Between strokes this valve must hold back a full bottle of soap, a head of 2 kPa, so that the pump under it doesn't drip; on the push it should open at 10 to 20 kPa, and on the return stroke shut again. Heights are from the valve's lower end. It sits on a plain round boss, 2.2 mm across, which comes up from below and ends at 4.2. Round it is a bore of 7 mm up to 1.0, which narrows to 5.8 at 3.0 and 4.4 at 5.4, where soap enters from above through a passage of about 2 mm. Thin soap, 5 to 40 °C, and 100,000 pieces a year.

Soap comes from above and has to pass outward and down, so I use a hollow cone whose rim presses on the bore. Pressure from above folds the rim inward; suction from above spreads it against the wall.

The rim is 7.36 mm across in the 7 mm bore. That squeeze, with a flap 0.6 mm thick, should open at about 15 kPa, well above the 2 kPa of head; samples must confirm it.

Silicone suits a flap that moves at every stroke. It is pressed in a shut mould that parts at the rim's end face, so flash stays off the sealing edge.

The cone's solid top has a 2 mm socket that stretches over the boss. At 5 mm high, the valve stops 0.4 mm short of the passage, so it can't work its way off the boss.

The model, in FreeCAD:

```python
"""Outlet valve. A cone whose rim leaves its bore at about 15 kPa; the full bottle's head is 2 kPa."""

import FreeCAD as App
import Part
from FreeCAD import Vector

ROOT_R = 0.3
STRETCH = 0.1
BELL_R = 3.5
BOSS_R, BOSS_H = 1.1, 9.5
VALVE_RISE, VALVE_H, CONE_R, CONE_H, FLAP_T = 5.3, 5, 1.8, 2.4, 0.6
VALVE_SQUEEZE = 0.18

rim, socket, floor = BELL_R + VALVE_SQUEEZE, BOSS_R - STRETCH, BOSS_H - VALVE_RISE


def circles_at(shape, z):
    return [e for e in shape.Edges if isinstance(e.Curve, Part.Circle) and abs(e.Curve.Center.z - z) < 1e-5]


profile = [(0, VALVE_H), (CONE_R, VALVE_H), (CONE_R + FLAP_T, CONE_H + 0.2), (rim, 0.2), (rim, 0),
           (rim - FLAP_T, 0), (CONE_R, CONE_H), (socket, CONE_H), (socket, floor), (0, floor), (0, VALVE_H)]
face = Part.Face(Part.makePolygon([Vector(x, 0, z) for x, z in profile]))
result = face.revolve(Vector(0, 0, 0), Vector(0, 0, 1), 360)
result = result.makeFillet(0.5, circles_at(result, VALVE_H))
result = result.makeFillet(ROOT_R, circles_at(result, floor))

Part.show(result)
```
